This piece locks a plug-in camera head into the nose of a sewer crawler. Heights are from the head's axis, lengths from the nose's front face.

- Seat: the nose's flat top, 34 mm up, 40 wide, running 35 back to the lid. It has four M4 threads on a 12 mm square, centred; the front pair is 5 back.
- Head: a shoulder of radius 36 reaches from the face to 7 ahead. A groove of radius 32 follows to 15 ahead, then radius 47.5.
- If the head is wedged, 1,500 N pulls it forward. End play: 0.1 mm at most.
- A steel plate, 23 wide, 27 long and 2 thick with 3.5 mm corners, lies under the screw heads, centred on them. It must not turn or stand proud.
- A folded handle, a 5 mm rod, comes to rest across it 3 mm ahead of the face and needs a level spot.
- Stay within 50 mm of the axis. Sewage, hosing.
- 300 a year.

The piece must drop in from above and catch the head's shoulder, so I make it a block with a lip. It is milled from 6061-T6 and anodised.

The lip is 7.45 mm thick in the 8 mm groove and is drawn 0.05 mm from the shoulder. It overlaps the shoulder by 3.7 mm in the middle. It clears the groove's floor by 0.3 mm and the shoulder's top by 0.5 mm, so the block seats on the nose alone.

The screws don't fix the end play: their 4.5 mm holes let the block shift 0.25 mm each way, so it could reach 0.3 mm. Push the block back until the lip touches the shoulder, and hold it there while the screws are tightened; that leaves no play. Do so again after a wedged head has pulled on it.

The weakest section bridges the shoulder, where the plate's recess leaves 3 mm in the middle. The 1,500 N acts about 5 mm below that section's centre and bends it to some 55 MPa, well within the alloy.

The crown has a radius of 46.5 mm, cut level 43.5 mm above the axis for the handle. The recess gives the plate 0.3 mm all round and leaves 5.5 mm under it.

CAD program (FreeCAD, mm):

```python
"""Saddle. Holds the head in the nose: its lip drops in ahead of the head's shoulder, whose front is at ridge_y.

z is up and forward is -y. The head's axis lies at z = 82 and the nose's front face at y = -56.
"""

import FreeCAD as App
import Part
from FreeCAD import Vector

CLEAR = {2: 2.4, 2.5: 2.9, 3: 3.4, 4: 4.5, 5: 5.5}
HEAD_Z = 82
TILT_Y = -221
NOSE_Y = -56
NOSE_Z = 116
SADDLE_X, SADDLE_R, SADDLE_TOP, SADDLE_Y0, SADDLE_Y1 = 21, 46.5, 125.5, -70.5, -27
SADDLE_LIP_Z, SADDLE_RELIEF_Z = 114.3, 118.5
CLAMP_Y = -45
CLAMP_W = 23
CLAMP_L = 27
CLAMP_Z = 121.5
CLAMP_SCREWS = [(x, y) for x in (-6, 6) for y in (-6, 6)]
RIDGE_U = 158


def hole(x, y, z, d, depth):
    return Part.makeCylinder(d / 2, depth, Vector(x, y, z), Vector(0, 0, -1))


ridge_y = TILT_Y + RIDGE_U
part = Part.makeCylinder(SADDLE_R, SADDLE_Y1 - SADDLE_Y0, Vector(0, SADDLE_Y0, HEAD_Z), Vector(0, 1, 0))

underside = [(SADDLE_Y0, SADDLE_LIP_Z), (ridge_y - 0.05, SADDLE_LIP_Z), (ridge_y - 0.05, SADDLE_RELIEF_Z), (NOSE_Y + 0.5, SADDLE_RELIEF_Z),
             (NOSE_Y + 0.5, NOSE_Z), (SADDLE_Y1, NOSE_Z), (SADDLE_Y1, SADDLE_TOP), (SADDLE_Y0, SADDLE_TOP)]
points = [Vector(-SADDLE_X, y, z) for y, z in underside]
section = Part.Face(Part.makePolygon(points + points[:1]))
part = part.common(section.extrude(Vector(2 * SADDLE_X, 0, 0)))

width, length = CLAMP_W + 0.6, CLAMP_L + 0.6
pocket = Part.makeBox(width, length, 10, Vector(-width / 2, CLAMP_Y - length / 2, CLAMP_Z))
pocket = pocket.makeFillet(3.5, [e for e in pocket.Edges if e.BoundBox.ZLength > 9])
part = part.cut(pocket)

for x, y in CLAMP_SCREWS:
    part = part.cut(hole(x, CLAMP_Y + y, CLAMP_Z, CLEAR[4], CLAMP_Z - NOSE_Z))

result = part.removeSplitter()
Part.show(result)
```
